- Upright on a mower's cutting deck, by which a lifting lever carries one front corner.
- Datum: the axis of the lever's pin, 12 mm in diameter, lying across the machine.
- The deck's flat steel top is 65 mm below.
- The lever turns on the pin outboard of this part. A washer 24 mm across and 2.5 mm thick goes between them, and another lies on the inboard side.
- The rear corners can slide fore and aft, so the front pair takes all force in that direction.
- Loads on one hanger: 800 N fore and aft when the deck strikes a trunk; 710 N upward if the lift jams; 360 N sideways, the whole deck's pull across a 45 degree bank, which play can leave to one hanger, doubled by bumps.
- Wet grass and vibration.
- 1,200 a year.

The sideways load sets the thickness, because it bends the plate about its weak axis. At the deck, 720 N × 65 mm = 47 N m. A foot 70 mm long and 6 mm thick has a section modulus of 420 mm³, so the stress is 111 MPa. At 4 mm it would be 251 MPa, above the yield of S235.

Fore and aft the same foot is far stronger: 800 N × 65 mm over 4,900 mm³ is 11 MPa.

The eye has a 16 mm radius, so it backs the 24 mm washers fully and leaves almost 10 mm round the hole. The hole is 12.3 mm, which gives the pin 0.3 mm of play. It is round, not slotted, since this pair fixes the deck's place along the machine.

From the eye, straight flanks spread to the 70 mm foot. A flat plate suffices: it is laser cut and welded to the deck in a jig that holds the pin holes in line.

The model, in FreeCAD:

```python
"""Hanger, drawn lying flat: x runs along the machine, y up and z across it. The origin is on the pin's axis, at one face."""

import math
import FreeCAD as App
import Part
from FreeCAD import Vector

TUBE_H = 40
RAIL_TOP = 315
RAIL_Z = RAIL_TOP - TUBE_H / 2
PIVOT_Z = RAIL_Z
LEVER_EYE = 16
ARM = (228, -34)
HANGER_PIN_D = 12
PIN_PLAY = 0.3
DECK_TOP = 196
HANGER_T = 6
HANGER_FOOT = 70
HANGER_Z = PIVOT_Z + ARM[1]


def turned(radius, degrees, centre=(0, 0)):
    return Vector(centre[0] + radius * math.cos(math.radians(degrees)), centre[1] + radius * math.sin(math.radians(degrees)), 0)


def tangents(circles):
    """Outward directions of the straight runs of a band round circles (x, y, r), listed anticlockwise."""
    pairs = zip(circles, [*circles[1:], circles[0]])
    return [math.degrees(math.atan2(b[1] - a[1], b[0] - a[0]) - math.acos((a[2] - b[2]) / math.dist(a[:2], b[:2]))) for a, b in pairs]


def band_face(circles, grow=0):
    """The face inside a band that lies round circles."""
    ways = tangents(circles)
    edges = []
    for k, (x, y, r) in enumerate(circles):
        after = circles[(k + 1) % len(circles)]
        sweep = (ways[k] - ways[k - 1]) % 360
        start = turned(r + grow, ways[k - 1], (x, y))
        middle = turned(r + grow, ways[k - 1] + sweep / 2, (x, y))
        end = turned(r + grow, ways[k], (x, y))
        edges.append(Part.Arc(start, middle, end).toShape())
        edges.append(Part.LineSegment(end, turned(after[2] + grow, ways[k], after)).toShape())
    return Part.Face(Part.Wire(edges))


foot = DECK_TOP - HANGER_Z
hanger = band_face([(0, 0, LEVER_EYE), (2 - HANGER_FOOT / 2, foot + 2, 2), (HANGER_FOOT / 2 - 2, foot + 2, 2)]).extrude(Vector(0, 0, HANGER_T))
hanger = hanger.cut(Part.makeCylinder((HANGER_PIN_D + PIN_PLAY) / 2, HANGER_T))

result = hanger
Part.show(result)
```
